- Carries the focusing mirror of a small spectrometer, so that it can be tilted and shifted once at the factory and then stays put.
- Datum: the inner face of the aluminium box's wall behind it, at the axis of a pulling M3 screw. That screw reaches 7 mm past the wall. y runs along the wall, z up.
- Three M3 screws push from the same wall, at (y, z) = (-5, -5), (-5, 5) and (9, 0). In the middle setting their tips stand 1 mm out of it.
- The mirror is glass, 28 wide and 18 high. The centre of its flat back lies at y = 3.5, 7.3 mm from the wall. The back is turned 23.5° to the wall, and is nearer to it at the +y end.
- The box's floor lies at z = -10, its lid at z = 11.
- Indoors, dark and dry, 15 to 35 °C.
- 3,000 a year.

Between a straight wall and a mirror turned by 23.5° belongs a wedge. I saw it from flat aluminium bar: 20 mm wide, 16 mm high, and from 2.6 to 11.3 mm thick. The mirror is bonded to the slanted face.

The three pushing screws bear on the flat back. Its size leaves 3 mm round each of their axes, so no tip can slip off an edge. Turned together they set the focus, turned singly the two tilts. One turn of the lone screw swings the mirror by 0.5/14 rad, about 2°.

The pulling screw's M3 thread lies inside the triangle of the other three, close to its centre, so each of them carries about a third of the pull and none comes loose. The wedge is 7.9 mm thick there and the screw enters by 6 mm, so it can't reach the glass.

At 16 mm high the wedge clears the floor by 2 mm and can tilt freely. It is of aluminium like the box, so both expand alike.

The model, in CadQuery:

```python
"""Mirror mount. The wedge behind the focusing mirror: one screw pulls it onto three, which set focus, height and wavelength.

The solid's origin is the middle of its flat back: 1 mm off the wall, at y = 2 and z = 0 from the brief's datum. x points away from the wall.
The places among the constants are measured from the middle of the box's underside.
"""

import cadquery as cq

BOX_L = 90
BOX_WALL = 7
BEAM_Z = 13
GRATING = (0.1, 18.4)
FOCUSER = (-27, -4.9)
DETECTOR = (25.7, 0.9)
OPTIC_T = 4
MOUNT_X, MOUNT_Y, MOUNT_W, MOUNT_H = BOX_WALL + 1 - BOX_L / 2, -8, 20, 16
PULL_AT = (-10, BEAM_Z)


def facing(at, *toward):
    """The place of an optic on the spectrometer's floor: its x halves the angle between the rays."""
    way = sum(((cq.Vector(point) - cq.Vector(at)).normalized() for point in toward), cq.Vector())
    return cq.Plane(origin=(*at, 0), xDir=way, normal=(0, 0, 1))


def behind(at, depth, y):
    """Where the plane of an optic's back crosses that y."""
    back = at.toWorldCoords((-depth, 0, 0))
    return back.x - (y - back.y) * at.xDir.y / at.xDir.x, y


FOCUSER_AT = facing(FOCUSER, GRATING, DETECTOR)
MOUNT_T = behind(FOCUSER_AT, OPTIC_T, MOUNT_Y)[0] - MOUNT_X
slope = MOUNT_W / 2 * FOCUSER_AT.xDir.y / FOCUSER_AT.xDir.x

mount = (
    cq.Workplane("XY")
    .polyline([
        (0, -MOUNT_W / 2),
        (MOUNT_T + slope, -MOUNT_W / 2),
        (MOUNT_T - slope, MOUNT_W / 2),
        (0, MOUNT_W / 2),
    ])
    .close()
    .extrude(MOUNT_H / 2, both=True)
)
screw = cq.Workplane("YZ").center(PULL_AT[0] - MOUNT_Y, 0).circle(3 / 2).extrude(2 * MOUNT_T)  # M3

result = mount.cut(screw)
```
